The turning table of a stone saw pivots in a cast hub. Your plate ties that hub to the tilting frame below it. One a saw, 60 a year.

Datum is the pivot's axis, on top of the frame. Two parallel square tubes, 120 wide, run past the axis with their middles 200 to either side; the plate is welded onto them. The hub hangs through it: its body is 180 in diameter, and its flange, 300 in diameter and 25 thick, rests on top, 20 above the tubes. Six M16 x 45 bolts on a 260 circle hold it, the first pair toward the tubes.

The flange must sit square to the pivot after welding. With the table tipped up, the hub pushes 40 kN sideways and pulls up to 15 kN away from the plate; rollers elsewhere take the tipping. Wet all day.

Welding will pull any plate out of flat, so the hub's seat is cut afterwards. The plate starts 25 thick, plasma-cut from S235, and a 302 mm round is faced 5 deep once it is welded. That leaves 20 under the flange at the height asked for, with 1 mm of room round its rim.

At 470 x 400 the plate laps 95 onto each tube. The 182 mm centre hole clears the hub's body by 1 all round.

The bolts go into threads in the plate, since nobody can reach a nut beside the tubes. Twenty millimetres of thread is 1.25 diameters, and the nearest holes end 2 short of the tubes' inner sides. The pull is 2.5 kN a bolt.

Between the tubes the plate spans 280. The 15 kN pull bends its weakest section, across the centre hole, to about 28 MPa. There are four 6 mm tooling holes near the corners.

The model, in build123d:

```python
"""Hub plate."""

from functools import reduce
from itertools import product as combinations
from operator import mul
from build123d import *

def pair(v):
    return [-v, v]


def spots(x=0, y=0, z=0):
    """A place for each combination of the coordinates; each is a number or a list."""
    return [Pos(*p) for p in combinations(*(v if isinstance(v, list) else [v] for v in (x, y, z)))]


def around(circle, count, first=45, z=0):
    return [Rot(0, 0, first + k * 360 / count) * Pos(circle / 2, 0, z) for k in range(count)]


HANGING = (Align.CENTER, Align.CENTER, Align.MAX)
CUT_PLAY = 2
TOOLING_HOLE, TOOLING_HOLES = 6, spots(pair(150), pair(140))  # hold wide plates down on the mill
HUB_PLATE = (470, 400)
HUB_PLATE_T = 20
HUB_D = 180
HUB_FLANGE_D = 300
HUB_BOLTS = 260
FACING = 5


def places(*levels):
    """Every chain of one place from each level; a level is a place or a list of places."""
    return [reduce(mul, chain, Location()) for chain in combinations(*(v if isinstance(v, list) else [v] for v in levels))]


def holes(d, depth, *levels):
    """Holes that run from each place along its -z."""
    with Locations(*places(*levels)):
        Cylinder(d / 2, depth, align=HANGING, mode=Mode.SUBTRACT)


def outline(points, radii=None):
    """A closed outline; radii rounds the corners that it names by number."""
    with BuildSketch() as sketch:
        area = sum(a[0] * b[1] - a[1] * b[0] for a, b in zip(points, [*points[1:], points[0]]))
        Polygon(*(points if area > 0 else points[::-1]), align=None)
        for corner, radius in (radii or {}).items():
            fillet(sketch.vertices().sort_by_distance((*points[corner], 0))[0], radius)
    return sketch.sketch


def symmetric(half):
    return [*half, *[(-x, y) for x, y in reversed(half)]]


def plate(sketch, t, *drilled):
    """A flat piece on z = 0; each set of through holes is a diameter and its places."""
    with BuildPart() as piece:
        extrude(sketch, t)
        for d, *levels in drilled:
            holes(d, t, Pos(0, 0, t), *levels)
    return piece.part


def oblong(w, h, r=0):
    return outline(symmetric([(w / 2, -h / 2), (w / 2, h / 2)]), dict.fromkeys(range(4), r) if r else None)


top = HUB_PLATE_T + FACING
with BuildPart() as piece:
    add(plate(oblong(*HUB_PLATE, 15), top, (HUB_D + CUT_PLAY, Pos(0, 0)), (16, around(HUB_BOLTS, 6, 0)), (TOOLING_HOLE, TOOLING_HOLES)))
    holes(HUB_FLANGE_D + CUT_PLAY, FACING, Pos(0, 0, top))

result = piece.part
```
